On the trailer, a spraying drone is tied down by its four legs. Each leg needs a fixed eye, so that the cord cannot slide along the tube.

- Leg: round anodised aluminium tube, 30 mm outside. It must not be drilled or weakened here.
- Cord: up to 10 mm thick, threaded by hand.
- Pull: 100 N, square to the leg, away from its axis.
- The eye stays on in flight, so it should be light and have no loose pieces.
- Outdoors, with spray and washing, 0 to 40 °C.
- Quantity: 400 a year.

With no drilling allowed, the eye is bonded on. Its pad wraps the tube 22 mm wide and 44 mm long, with 0.15 mm left for glue. Over nearly 1,000 mm² the pull is only about 0.1 MPa.

A loop on a curved pad would need a mould with a core, which 400 a year hardly repays, so it is printed in PA12.

The loop is a 5 × 5 mm bar, as long as the pad, with large rounded corners. It leaves an opening 34 mm long and 12 mm deep, enough for 10 mm cord. Taken as a straight bar fixed at both ends, 39 mm long, it bends under 100 × 39 / 8 = 490 N mm, or 23 MPa. That is about half of what printed PA12 bears, and the rounded corners help. It is a tie-down eye and not a lifting point.

CAD program (CadQuery, mm):

```python
"""Leg eye. Bonded to the leg, whose axis is z; the loop stands toward x."""

import cadquery as cq

PRINT_BOND = 0.15
LEG_D = 30
EYE_L = 44
EYE_OUT = 19
EYE_BAR = 5
EYE_WALL = 2
EYE_PAD_W = 22

seat = LEG_D / 2 + PRINT_BOND
loop_w = 2 * EYE_OUT + EYE_BAR
loop_x = seat + EYE_OUT - loop_w / 2

pad = (
    cq.Workplane("XY")
    .circle(seat + EYE_WALL)
    .extrude(EYE_L / 2, both=True)
    .intersect(cq.Workplane("XY").box(LEG_D, EYE_PAD_W, EYE_L, centered=(False, True, True)))
)

opening = (
    cq.Workplane("XY")
    .box(loop_w - 2 * EYE_BAR, EYE_BAR, EYE_L - 2 * EYE_BAR)
    .edges("|Y")
    .fillet(EYE_OUT - 2 - EYE_BAR)
)
loop = (
    cq.Workplane("XY")
    .box(loop_w, EYE_BAR, EYE_L)
    .edges("|Y")
    .fillet(EYE_OUT - 2)
    .cut(opening)
    .translate((loop_x, 0, 0))
)

leg = cq.Workplane("XY").circle(seat).extrude(EYE_L, both=True)

result = pad.union(loop).cut(leg)
```
